The tail of a 112 g toy drone hangs on this member, which also leads two thin wires to the tail motor. Yearly need: 100,000.

Distances from its front end:
- 0 to 12.9 mm: clamped between two frame halves in two short round seats of 4.42 mm bore, one at each end of this stretch. A 1.45 mm pin on the right side, at 6.3 mm, must key it.
- 68 mm: a tailplane is clamped round it, in the same bore.
- 109.5 to 122 mm: pushed into the tail motor's holder, which has crush ribs for a 4.5 mm round. Two 1.4 mm screws enter from the right at 112 and 116.5 mm and must stop it turning.
- The tail rotor's axis is at 129.5 mm.

Loads: a child swings the craft by its tail, about 5 N at the rotor's axis; ignore any help from braces. The wires, with a small contact on their ends, are pushed through from the rear. Keep it light, since mass here tips the craft backward.

Wires inside and bending from any side both point to a round tube. Aluminium 6063-T6, drawn to 4.5 mm with a 0.3 mm wall, weighs only 1.3 g over the 122 mm length.

The greatest moment is at the rear of the frame's clamp: 5 N × 117 mm = 585 N mm. With a section modulus of 3.9 mm³ that is 150 MPa, below the yield of this temper.

The 3.9 mm bore lets the contact and both wires pass. Three holes of 1.6 mm, in the right wall only, take the pin at 6.3 mm and the screws at 112 and 116.5 mm. They set tail and frame at the same angle. All three lie inside the clamp or the holder, away from the most stressed section.

Since nothing changes along its length, the tube is simply sawn, drilled in a jig, deburred inside and out so that no edge cuts the wires, and painted black. No forming tool is needed.

The model, in FreeCAD:

```python
"""Boom."""

import FreeCAD as App
import Part
from FreeCAD import Vector

TAIL_Y = 166.5
BLOCK_SCREW_Y = 43.3
BOOM_D, BOOM_WALL, BOOM_FRONT, BOOM_REAR, BOOM_HOLE = 4.5, 0.3, 37.0, 159.0, 1.6
FIN_SCREW_YS = (-17.5, -13.0)

X_DIR = Vector(1, 0, 0)
Y_DIR = Vector(0, 1, 0)

BOOM_HOLES = [y - BOOM_FRONT for y in (BLOCK_SCREW_Y, *(TAIL_Y + y for y in FIN_SCREW_YS))]

length = BOOM_REAR - BOOM_FRONT
outer = Part.makeCylinder(BOOM_D / 2, length, Vector(0, 0, 0), Y_DIR)
bore = Part.makeCylinder(BOOM_D / 2 - BOOM_WALL, length, Vector(0, 0, 0), Y_DIR)
boom = outer.cut(bore)
boom.rotate(Vector(0, 0, 0), Y_DIR, 90)  # keeps the tube's seam clear of the three cross holes

holes = [Part.makeCylinder(BOOM_HOLE / 2, BOOM_D, Vector(0, y, 0), X_DIR) for y in BOOM_HOLES]
boom = boom.cut(holes)  # key it to frame and holder

result = boom
Part.show(result)
```
